We need the member that joins the feet of a cabinet frame along its front, and again along its rear. It runs between two corner posts whose facing sides are 820 mm apart.

Measure from one post. Below it, steel foot plates offer M5 screws at 30, 70, 750 and 790 mm, on the member's centre line. The plates' outer edge lies 10 mm outside that line, and nothing may stand out past it. On top lies a sheet floor, 40 mm above the foot plates, held by M5 screws at 110, 410 and 710 mm on the same line. The floor and a computer put up to 100 N on one member. Floor screws should still find their thread if the sheet is a little off.

Indoor use, clean room. 24 a year.

Seven screws enter from two faces, and some must be free to shift. A slotted profile gives that without a single drilled hole: nuts slide to wherever the plates and the floor need them.

I take 20 x 40 mm profile in 6063-T6, with 6.2 mm slots, and stand it on its narrow side. Its outer face then ends level with the foot plates' edge, 10 mm from the screws; it fills the 40 mm up to the floor and puts its greater depth against the 100 N. The single slot in each narrow face lies on the screws' centre line.

The piece is sawn to 820 mm and anodised. Its ends stay plain, because the foot plates hold it and nothing screws into the cores. At 24 a year a stock section needs no die of its own.

The model, in CadQuery:

```python
"""End sill."""

import cadquery as cq

# pitch, slot, lip, room, wall, depth, floor, core, boss
SLOT_6 = (20, 6.2, 1.8, 11, 3.4, 6.1, 5.6, 4.2, 7.8)
PROFILE_R = 1.5
POST = 40
SILL_W, SILL_H = 20, 40
WIDTH = 900
INNER_W = WIDTH - 2 * POST


def profile_section(w, h, series=SLOT_6):
    """Slots at the series' pitch on every face, a core behind each and a void between the cores."""
    pitch, opening, lip, room, wall, depth, floor, core, hub = series
    cells = lambda size: [pitch * (k - (size // pitch - 1) / 2) for k in range(size // pitch)]
    turned = lambda angle, x, y: cq.Location((0, 0, 0), (0, 0, 1), angle) * cq.Location((x, y, 0))
    half_slot = [(opening / 2, 0), (opening / 2, -lip), (room / 2, -lip), (room / 2, -wall), (floor / 2, -depth)]
    slot = half_slot[::-1] + [(-x, y) for x, y in half_slot]
    wide, narrow = (pitch - hub) / 2, (pitch - room) / 2 - lip
    section = cq.Sketch().rect(w, h).vertices().fillet(PROFILE_R).reset()
    for turn, across, high in ((0, w, h), (90, h, w)):
        knee = high / 2 - wall - 0.4
        corner = [(wide, knee - wide + narrow), (narrow, knee), (narrow, high / 2 - lip)]
        half_void = [(x, -y) for x, y in corner[::-1]] + corner
        void = half_void + [(-x, -y) for x, y in half_void]
        section = (
            section.push([turned(turn + flip, c, high / 2) for flip in (0, 180) for c in cells(across)])
            .polygon(slot + slot[:1], mode="s")
            .reset()
        )
        for c in cells(across)[1:]:
            section = section.push([turned(turn, c - pitch / 2, 0)]).polygon(void + void[:1], mode="s").reset()
    return section.push([(x, y) for x in cells(w) for y in cells(h)]).circle(core / 2, mode="s").reset()


result = cq.Workplane("XY").placeSketch(profile_section(SILL_W, SILL_H)).extrude(INNER_W)
```
